Design the hub through which a lifting arm sits on its main pivot pin. The arm is a steel box tube, 80 mm high and 60 wide with 5 mm walls, and the hub crosses it level, centred on the tube; the tube's holes will be cut to suit.

The pin is 29.98 mm in diameter and turns with the arm. Spacer rings of 39 mm outside diameter press on both ends of the hub, and the mast's cheeks stand 91 mm apart. The pivot carries 9 kN downward, and a folded forearm twists the arm about its length with 1.1 kN m. We build 200 a year.

The twist governs, since the pin resists it only over the hub's length. In a 30 mm bore, 86 mm long, it gives an edge pressure of 6 × 1.1 kN m / (30 × 86²) = 30 MPa, and the 9 kN add 3.5. A hub only as long as the tube's 60 mm width would see twice the pressure from the twist. So 86 mm fills the space between the cheeks but for 2.5 mm a side.

The outside is 50 mm. That leaves a 10 mm wall, a full seat for the 39 mm spacers, and 15 mm of tube side above and below the hub. The hub stands out 13 mm on each side of the tube, where a fillet weld runs all round it.

S355 matches the arm and welds well. The piece is turned, and its bore is finished only after welding, parallel to the arm's other pivots, because the weld pulls it.

CAD program (CadQuery, mm):

```python
"""Main boss. Its axis, level in the arm, is drawn along z; the origin is the middle of the hub."""

import cadquery as cq

LEAD = 0.5  # lead-in chamfer on turned edges
MAIN_BORE = 30  # the pin's bearing; only its bore is used here, for the hub's
BOSS_L = 86
MAIN_BOSS_D = 50

result = (
    cq.Workplane("XY", origin=(0, 0, -BOSS_L / 2))
    .circle(MAIN_BOSS_D / 2)
    .circle(MAIN_BORE / 2)
    .extrude(BOSS_L)
    .edges("%CIRCLE")
    .chamfer(LEAD)
)
```
